Two inductive switches read the jaw position of a pneumatic gripper from this piece, which rides on the jaw over a stroke of 16.2 mm. From the gripper's centre plane outward: the jaw has a cross slot 9.6 mm wide and 4.7 mm deep in its underside, its upper corners rounded to 0.5 mm, with an upright M3 thread at 15.8 mm, and nothing may reach inside 11 mm; a wall stands from 20.7 to 38.1 mm, with a window 28 mm long and 2.8 mm high just above the cover plate; the switches look down at 42.4 mm from brackets 4.6 mm above that plate. The jaw's underside clears the plate by only 0.03 mm. 400 a year, in oil mist.

Inductive switches respond best to steel, so the target is 42CrMo4, milled from flat bar and zinc plated against rust.

A root 9 mm long and 4.5 mm thick fills the jaw's slot and keeps the piece from turning on its single screw. It leaves 0.2 mm below it, so the target never rubs on the plate. The thick root also takes the 7 mm countersink for the screw.

Outside the jaw only a tongue 2.2 mm thick goes on, with almost 0.4 mm free above it in the window. It is 9.5 mm wide: with the 16.2 mm of travel it sweeps 25.7 mm of the 28 mm. The tongue reaches 6.2 mm beyond the wall, 1.9 mm past the switches' axes.

The model, in CadQuery:

```python
"""Target. The origin lies under its screw, 15.8 mm from the gripper's centre plane; +Y points outward and z = 0 is the target's underside."""

import cadquery as cq

LEAD_IN = 0.5
BODY_W = 76.2
CHANNEL_W = 41.3
SLOT_DEPTH = 11
JAW_PLAY_Y = 0.08
JAW_W = CHANNEL_W - JAW_PLAY_Y
TARGET_W = 9.5
TARGET_T = 2.2
TARGET_OUT = 6.2
TARGET_ROOT_L, TARGET_ROOT_T = 9, 4.5
TARGET_HOLE_D = 3.4
TARGET_SINK = 7
TARGET_Y = (SLOT_DEPTH + JAW_W / 2) / 2
TARGET_L = BODY_W / 2 + TARGET_OUT - TARGET_Y

root = TARGET_ROOT_L / 2
target = (
    cq.Workplane("YZ")
    .polyline([(-root, 0), (TARGET_L, 0), (TARGET_L, TARGET_T), (root, TARGET_T), (root, TARGET_ROOT_T), (-root, TARGET_ROOT_T)])
    .close()
    .extrude(TARGET_W / 2, both=True)
    .faces(">Z")
    .edges("|Y")
    .chamfer(LEAD_IN)
    .faces("<Z")
    .workplane(origin=(0, 0, 0))
    .cskHole(TARGET_HOLE_D, TARGET_SINK, 90)
)

result = target
```
